- Connects a small servo motor to the reducer that turns a robot's tool flange.
- Datum: back face of the reducer, z = 0; output toward plus.
- Reducer: 70 across, recess 44 and 1.5 deep in its back, O-ring of 50 bore on that face. Six M3 on 63 (first at 30°) pass through it and into the wrist housing.
- Wrist housing: face at z = -3, bore 56, 10 deep.
- Motor: 40 square, pilot 30 x 2.5, two screws M4 x 10 on 46 at 45° and 225° through its 5 mm flange. Its 8 mm shaft is 25 long and must end at z = 14, in the cam's hub.
- Reducer grease must not reach the motor; a seal 8 x 16 x 4 is available.
- The motor is earthed through this part.
- Peak torque 18 N m; 1,500 a year.

The shaft sets the length: 25 mm that must end at z = 14 puts the motor's face at -11. The rest follows from keeping three things on one axis, so I turn it from 6061.

A 3 mm flange, 70 across, is clamped between reducer and housing by the six M3 that pass anyway. Behind it, a 55.96 spigot centres in the housing; in front, a 43.96 spigot, 1 long, enters the reducer. A 30 mm recess, 3 deep, takes the motor's pilot.

The seal sits in a 16 mm bore, at -2 to -6, with a 12 mm hole behind it for the shaft. The motor's M4 screws engage 5 mm in blind threads, so grease can't leak past them. Anodising insulates, so only the rim is anodised and the faces stay bare to carry the earth.

The part in build123d (millimetres):

```python
"""J6 adapter."""

import math
from collections import namedtuple
from build123d import *

LEAD_IN = 0.5
PLAY = 0.04  # off the diameter of every spigot
Thread = namedtuple("Thread", "pitch clear head sink key")
METRIC = {3: Thread(0.5, 3.4, 5.5, 6, 2.5), 4: Thread(0.7, 4.5, 7, 7.5, 3), 5: Thread(0.8, 5.5, 8.5, 9, 4), 6: Thread(1, 6.6, 10, 11, 5),
          8: Thread(1.25, 9, 13, 14, 6), 10: Thread(1.5, 11, 16, 18, 8), 12: Thread(1.75, 13.5, 18, 20, 10)}


class Bolts(namedtuple("Bolts", "thread circle count long start", defaults=[None])):
    """A circle of socket screws."""
    spots = property(lambda b: ring_of(b.circle, b.count, b.start))


UNIT_D = 70
UNIT_PILOT = 56
UNIT_RECESS = 44
UNIT_LID = 3
UNIT_BOLTS = Bolts(3, 63, 6, 25)
INPUT_SEAL = (8, 16, 4)
INPUT_SEAL_AT = -2
SERVO_FLANGE = 5
SERVO_PILOT = 30
J6_ADAPTER = 11
SERVO_BOLTS = Bolts(4, 46, 2, 10, 45)


def ring_of(circle, count, start=None):
    """Points spaced evenly on a circle; the first lies half a step from x, unless its angle is given."""
    start = 180 / count if start is None else start
    return [polar(circle / 2, start + 360 * k / count) for k in range(count)]


def polar(radius, angle):
    return radius * math.cos(math.radians(angle)), radius * math.sin(math.radians(angle))


def boss(plane, radius, high, taper=0, spots=((0, 0),), mode=Mode.ADD):
    """Round bosses, or with Mode.SUBTRACT round pockets, from a plane."""
    tip = radius - abs(high) * math.tan(math.radians(taper))
    turned([(0, 0), (2 * radius, 0), (2 * tip, high), (0, high)], plane, spots, mode)


def turned(profile, plane=Plane.XY, spots=((0, 0),), mode=Mode.ADD):
    """Revolves a profile of (diameter, z) or (diameter, z, chamfer) about the plane's normal, at each spot."""
    points, path = [Vector(p[0] / 2, 0, p[1]) for p in profile], []
    for k, (point, given) in enumerate(zip(points, profile)):
        beside = points[k - 1], points[(k + 1) % len(points)]
        path += [point + (other - point).normalized() * given[2] for other in beside] if len(given) > 2 else [point]
    with BuildPart(mode=Mode.PRIVATE) as body:
        revolve(Face(Wire.make_polygon(path)), Axis.Z)
    add([plane.location * Pos(x, y) * body.part.solid() for x, y in spots], mode=mode)


def drilled(plane, d, deep, spots=((0, 0),)):
    """Plain holes into the face that the plane looks out of."""
    boss(plane, d / 2, -deep, spots=spots, mode=Mode.SUBTRACT)


def tapped(plane, thread, engaged, spots=((0, 0),)):
    """Blind threads for screws that go in so far; the drill goes three pitches further."""
    pitch = METRIC[thread].pitch
    core, deep = thread - pitch, math.ceil(engaged + 1.5 * pitch)
    end = deep + 3 * pitch
    turned([(0, 0), (thread, 0), (thread, -deep), (core, -deep), (core, -end), (0, -end - 0.18 * core)], plane, spots, Mode.SUBTRACT)


def screw_holes(plane, bolts, deep, sunk=0):
    """Clearance holes for a circle of screws, counterbored if their heads are sunk."""
    drilled(plane, METRIC[bolts.thread].clear, deep, bolts.spots)
    if sunk:
        drilled(plane, METRIC[bolts.thread].sink, sunk, bolts.spots)


C = LEAD_IN


def down(z):
    """A plane that looks along -z and keeps x."""
    return Plane((0, 0, z), (1, 0, 0), (0, 0, -1))


seal_floor = INPUT_SEAL_AT - INPUT_SEAL[2]
with BuildPart() as adapter:  # only its rim is anodised, so that the wrist housing's earth reaches the motor and the reducer
    turned([(SERVO_PILOT, -J6_ADAPTER, C), (UNIT_PILOT - PLAY, -J6_ADAPTER, C), (UNIT_PILOT - PLAY, -UNIT_LID), (UNIT_D, -UNIT_LID, 0.3), (UNIT_D, 0, 0.3),
            (UNIT_RECESS - PLAY, 0), (UNIT_RECESS - PLAY, 1, 0.3), (INPUT_SEAL[1], 1, C), (INPUT_SEAL[1], seal_floor), (12, seal_floor),
            (12, 3 - J6_ADAPTER), (SERVO_PILOT, 3 - J6_ADAPTER)])
    screw_holes(Plane.XY, UNIT_BOLTS, UNIT_LID)
    tapped(down(-J6_ADAPTER), SERVO_BOLTS.thread, SERVO_BOLTS.long - SERVO_FLANGE, [(x, -y) for x, y in SERVO_BOLTS.spots])

result = adapter.part
```
